The reed of our air-jet loom stands in a groove along the sley rail and must be clamped there over its whole length, yet come out for a change of cloth. This part does the clamping, from behind.

Take z from the rocking shaft's axis with the reed upright, y rearward, and x from the loom's middle.

- Groove: floor at z 114, top at z 132. Its rear wall slopes from y 15 at the floor to y 18 at the top.
- Reed foot: its rear face slopes from y 5.8 at the floor to y 4 at the top. It runs from x −954 to 1,114.
- Threads M6 in the groove's floor, 14 deep, at y 10: twelve at 180 pitch from x −910. The screws are socket heads M6 x 30.

At each beat-up the cloth pushes the reed rearward with 3 kN at z 185, 771 times a minute. Cotton lint gets everywhere. Annual quantity: 400.

Beat-up tips the reed back over the groove's edge. Levered about the floor, the push at the top is 3 kN x 71 / 18 = 12 kN, spread over two metres. One continuous bar presses the reed evenly, where separate clamps would load it in spots.

The section follows both slopes, 1:10 at the reed and 1:6 at the rail, so it bears on full faces. It is 10 wide below, 14 above and 15 high. It ends 3 above the groove's floor, so it has room to be drawn down tighter. The slopes turn the 12 kN into at most 12 x (0.10 + 0.17) = 3.2 kN of lift, or 0.27 kN a screw.

The top's 14 carries the screw heads of 10. The holes are 7 for M6, because a row two metres long cannot be drilled to match its threads closely.

For a change of cloth, the wedge is forced out by screws. Its slopes push it up with 0.10 + 0.17 = 0.27 of the clamping force, but dry friction of about 0.2 on each face holds it with 0.4, so by itself it stays jammed when the screws are out, and its top lies flush with the rail and gives no grip. It therefore has six M6 threads right through it at y 10, at 360 pitch from x −850. Six of its own screws, turned into them, press on the groove's floor between the rail's threads. They need 0.40 - 0.27 = 0.13 of the clamping force, where the twelve drew the wedge down with 0.40 + 0.27 = 0.67. They lift it by 30 - 15 - 3 = 12, less up to 3 without thread under their heads, which leaves at least 9 to grip it by.

A constant section 2,060 long suits an aluminium extrusion. It needs only sawing, drilling and tapping, and adds little mass to the sley.

CAD program (CadQuery, mm):

```python
"""Reed wedge."""

import cadquery as cq

REED_SPACE = 1900
RAIL_TOP = 132
REED_FOOT = 114
WEDGE_LINE = 10
WEDGE_HOLE = 7
WEDGE_SCREWS = range(-910, 1071, 180)
FORCING_THREAD = 6  # M6, drawn at its nominal diameter
FORCING_SCREWS = range(-850, 951, 360)  # six of the wedge's own screws force it out here
REED_END = 1110

wedge = (
    cq.Workplane("YZ", origin=(-REED_SPACE / 2, 0, 0))
    .polyline([(5.5, REED_FOOT + 3), (15.5, REED_FOOT + 3), (18, RAIL_TOP), (4, RAIL_TOP)])
    .close()
    .extrude(REED_END + REED_SPACE / 2)
)

screw_holes = (
    cq.Workplane("XY", origin=(0, 0, REED_FOOT))
    .pushPoints([(x, WEDGE_LINE) for x in WEDGE_SCREWS])
    .circle(WEDGE_HOLE / 2)
    .extrude(RAIL_TOP - REED_FOOT)
)

forcing_threads = (
    cq.Workplane("XY", origin=(0, 0, REED_FOOT))
    .pushPoints([(x, WEDGE_LINE) for x in FORCING_SCREWS])
    .circle(FORCING_THREAD / 2)
    .extrude(RAIL_TOP - REED_FOOT)
)

result = wedge.cut(screw_holes).cut(forcing_threads)
```
